Between a bearing and the clip that retains a small motor's rotor there is a space to fill. Measured from the outer face of the bearing's inner ring, the clip's face lies at 0.28 mm nominal, and this varies from motor to motor. We want 0.08 mm of end play in every one.

The shaft is 1.99 mm across. The inner ring is 2.8 mm across and turns with it; the outer ring starts at 4.4 mm, stands still and lies level with the inner one. Between the two is a shield, which also stands still, 0.12 mm below their faces. The clip is 4 mm across, but over the inner ring it has little more than three prongs. Thrust is 1.5 N at up to 23,100 rpm, in dry, dusty air. Make 500,000 a year.

A flat ring does this: 0.28 less 0.08 leaves 0.2 mm of thickness. Since the space varies, washers are made in nearby thicknesses and the right one is picked at assembly.

The hole is 2.1 mm, loose on the shaft. The outside is 3.6 mm, so the washer covers the whole inner ring and stays 0.4 mm short of the one that stands still. Its rim overhangs the shield and clears it by 0.12 mm. The clip's prongs then press on a full ring and not directly on the bearing. The thrust is spread over about 2.5 mm², only 0.6 MPa.

Spring steel strip stays flat and resists the prongs. A two-station die pierces the hole and then blanks the outside. Tumbling takes off the burr, which would otherwise upset the end play, and blackening gives some protection against rust.

The model, in build123d:

```python
"""Thrust washer."""

from build123d import *

WASHER_BORE, WASHER_D, WASHER_T = 2.1, 3.6, 0.2  # bears on the inner ring alone

with BuildPart() as washer:
    with BuildSketch():
        Circle(WASHER_D / 2)
        Circle(WASHER_BORE / 2, mode=Mode.SUBTRACT)
    extrude(amount=WASHER_T)

result = washer.part
```
